The model's outriggers slide out in two stages, by hand. Each stage must stay where it is left when the model is picked up and tilted, and it shouldn't rattle. A leg with all that it carries weighs about 25 g.

There is a round pocket beside each sliding face, 3.3 mm in diameter. With the stage pushed against its far side, the pocket's floor is 1.7 mm from the face that slides past. That face is thinly coated aluminium, and it moves up to 27 mm at a stroke. Your part goes loose into the pocket and provides the drag.

There are eight in a model, so 24,000 a year, laid in by hand. Indoor use.

Something springy must fill a 1.7 mm gap and keep pressing as it wears. A metal spring would scratch the coating, so I use a plain rubber disc.

It is 3 mm in diameter and 2 mm thick. In the 1.7 mm gap it is squeezed by 0.3 mm, or 15 %, and this pushes the stage against its far side and stops the rattle. The 0.15 mm of room round it lets it drop into the pocket.

EPDM sheet comes in 2 mm, so the discs are simply punched from it, with no mould. Both faces are alike, and the assembler can't put one in the wrong way round. The drag itself depends on the sheet's hardness and the coating, so it is to be tried on samples.

The model, in CadQuery:

```python
"""Drag pad."""

import cadquery as cq

DRAG_D = 3
DRAG_T = 2

result = cq.Workplane("XY").circle(DRAG_D / 2).extrude(DRAG_T)
```
